Scissors, combs and other small things lie sorted in this piece, in at least three compartments, one taking 150 mm scissors; it is lifted out of a plastic box by one hand. It rests on a 3.8 mm ledge. From the ledge's centre (x right, y back, z up), the walls around it measure 287 × 187 mm at z 0 and 292 × 192 mm at z 25, with 29 mm corner radii; the lengths are taken at mid-width, where the end walls bow out by 2.5 mm. Over x ±43 the front wall steps in to y −88 and has no ledge. Kerbs 8 mm long, 1 mm thick and 2 mm high stand on the ledge at x ±57 in front and ±28 behind, centred on y ±90.4; the piece should tie the walls together through them. Ribs of the shut lid end at z 30.7 above its edges, and the lid's middle clears z 63. Right of x 50, all but the front 20 mm must stay free for a bottle. Yearly need: 100,000, for wet bathrooms.

The shape follows from the ledge and the bottle. The tray ends at x 41, but the stepped front wall offers no ledge there, so its front corner reaches on to x 66 and finds support.

It is injection moulded in polypropylene, which water and shampoo do not harm, with 1.4 mm walls, most of them leaning 3°. They have 0.6 mm of clearance at the foot. The notch round the step widens downward and guides the tray home.

The walls run 2.3 mm below the floor as a foot. It stands outside the kerbs and ties the long walls, while the floor clears the kerbs' tops.

Two dividers make three compartments, the longest about 177 mm. The grip is an arch near the tray's middle, 13 mm wide at its foot, with its top about 44 mm above the ledge. Steel rising through a window in the floor forms it without a slide, and a collar round the window, 12 mm high above the floor, keeps small things from falling through.

The part in FreeCAD (millimetres):

```python
"""Tray."""

import FreeCAD as App
import Part
from FreeCAD import Vector
from math import asin, cos, pi, radians, sin, tan

LENGTH, WIDTH, CORNER_R, END_BOW = 300, 200, 35, 2.5
BAY_X, BAY_DEPTH, BAY_SLANT = 38, 7.5, 75  # the bay in the front that takes the latch
WALL = 1.8
RIB = 1.3
DRAFT = 1
BAND_Z = 103
BAND_INSET = 4.6
SEAM_Z = 129.5
RIM_INSET = 2.3
LEDGE_Z = BAND_Z + WALL
TRAY_H, TRAY_END, TRAY_R, TRAY_DRAFT, DIVIDER_H = 29, 41, 4, 3, 16
ARCH_X, ARCH_SPAN, ARCH_H, ARCH_W, ARCH_T = -47, 50, 46, 13, 2
TRAY_WALL, TRAY_GAP, TRAY_FOOT, TRAY_LEAD = 1.4, 0.6, 2.3, 3
WING_X, WING_Y = 66, -79  # the front corner reaches round the bay on to the ledge


def run(height, angle=DRAFT):
    """How far a face that leans by angle moves over height."""
    return height * tan(radians(angle))


def between(lower, upper):
    """A straight-sided solid from one outline up to another."""
    return Part.makeLoft([lower, upper], True, True)


def block(x, length, width, height, draft):
    """A block centred on (x, 0) whose four sides lean in by draft."""
    lean = run(height, draft)
    wedge = Part.makeWedge(
        -length / 2, 0, -width / 2, lean - width / 2, lean - length / 2,
        length / 2, height, width / 2, width / 2 - lean, length / 2 - lean,
    )
    wedge.rotate(Vector(0, 0, 0), Vector(1, 0, 0), 90)
    wedge.translate(Vector(x, 0, 0))
    return wedge


def rounded(before, corner, after, radius):
    """Start, middle and end of the arc that rounds the corner between two lines."""
    u = (before - corner).normalize()
    v = (after - corner).normalize()
    half = u.getAngle(v) / 2
    reach = radius / tan(half)
    middle = corner + (u + v).normalize() * (radius / sin(half) - radius)
    return corner + u * reach, middle, corner + v * reach


def bay_at(z):
    """How far the tub's front panel is set in at height z."""
    return RIM_INSET + run(SEAM_Z - z)


def tray_plan(z, t):
    """The tray's outline at height z, t under its outer skin; its notch for the bay widens downward, to guide it home."""
    grow = run(z, TRAY_DRAFT) - t
    inset = BAND_INSET + WALL + TRAY_GAP - grow
    x, y = LENGTH / 2, WIDTH / 2 - inset

    # The bowed left end, with its two corners
    end_r = (WIDTH / 2 - CORNER_R) ** 2 / (2 * END_BOW)
    turn = asin((WIDTH / 2 - CORNER_R) / (end_r - CORNER_R))
    pivot = Vector(end_r - x - (end_r - CORNER_R) * cos(turn), CORNER_R - WIDTH / 2, z)
    front = [
        pivot + Vector(-cos(a), -sin(a), 0) * (CORNER_R - inset)
        for a in (turn, (turn + pi / 2) / 2, pi / 2)
    ]
    back = [Vector(p.x, -p.y, z) for p in reversed(front)]

    # The notch for the bay
    bay = bay_at(LEDGE_Z + z) + WALL + TRAY_GAP + t
    depth = BAY_DEPTH + bay
    floor_x = BAY_X + TRAY_LEAD * (1 - z / TRAY_H) + run(bay, BAY_SLANT / 2)
    floor_y = depth - WIDTH / 2
    mouth_x = floor_x + run(depth, 90 - BAY_SLANT) * (depth - inset) / (depth + 0.1)

    # Each corner with its radius
    corners = [
        (-mouth_x, -y, 7.5 - bay),
        (-floor_x, floor_y, bay - 1.5),
        (floor_x, floor_y, bay - 1.5),
        (mouth_x, -y, 7.5 - bay),
        (WING_X + grow, -y, TRAY_R - t),
        (WING_X + grow, WING_Y + grow, TRAY_R - t),
        (TRAY_END + grow, WING_Y + grow, TRAY_R + t),
        (TRAY_END + grow, y, TRAY_R - t),
    ]
    points = [front[-1], *[Vector(px, py, z) for px, py, _ in corners], back[0]]
    arcs = [front]
    for i, (_, _, radius) in enumerate(corners):
        arcs.append(rounded(points[i], points[i + 1], points[i + 2], radius))
    arcs.append(back)

    edges = []
    for arc, following in zip(arcs, arcs[1:]):
        edges.append(Part.Arc(*arc).toShape())
        edges.append(Part.LineSegment(arc[-1], following[0]).toShape())
    edges.append(Part.Arc(*back).toShape())
    edges.append(Part.Arc(back[-1], Vector(inset - x, 0, z), front[0]).toShape())
    return Part.Wire(edges)


def arch(t, wider=0, height=ARCH_H):
    """The tray's arch as a solid hump up to height: t under its outer skin, and wider on both sides."""
    half, spring = ARCH_SPAN / 2 - t, ARCH_H - ARCH_SPAN / 2
    lean = run(spring, TRAY_DRAFT)
    crown = spring + run(half - lean, 45 - TRAY_DRAFT / 2)  # the arc runs on from the leaning legs
    x = ARCH_X - ARCH_W
    legs = [
        Vector(x, lean - half, spring),
        Vector(x, -half, 0),
        Vector(x, half, 0),
        Vector(x, half - lean, spring),
    ]
    top = Part.Arc(legs[-1], Vector(x, 0, crown), legs[0]).toShape()
    profile = Part.Wire([*Part.makePolygon(legs).Edges, top])
    hump = Part.Face(profile).extrude(Vector(2 * ARCH_W, 0, 0))
    sides = block(ARCH_X, ARCH_W + 2 * wider, 2 * ARCH_SPAN, height, TRAY_DRAFT)
    return hump.common(sides)


floor = TRAY_FOOT + TRAY_WALL
room = between(tray_plan(floor, TRAY_WALL), tray_plan(TRAY_H, TRAY_WALL))
bottom = min(room.Faces, key=lambda f: f.CenterOfMass.z)
room = room.makeFillet(0.6, bottom.Edges)
# Dividers: one across the tray, and one from it to the left end
across = block(ARCH_X, RIB, WIDTH, DIVIDER_H, DRAFT / 2)
along = block(ARCH_X - LENGTH / 4, LENGTH / 2, RIB, DIVIDER_H, DRAFT / 2)
room = room.cut(across.fuse(along).removeSplitter())

tray = between(tray_plan(0, 0), tray_plan(TRAY_H, 0)).cut(room)
# The arch stands on a collar round a window in the floor
tray = tray.fuse(arch(0)).fuse(arch(0, TRAY_WALL, DIVIDER_H)).cut(arch(ARCH_T))
# The walls run on under the floor as a foot, which stands outside the tub's kerbs
tray = tray.cut(
    between(tray_plan(0, TRAY_WALL - 0.3), tray_plan(TRAY_FOOT, TRAY_WALL - 0.1))
)

result = tray.removeSplitter()
Part.show(result)
```
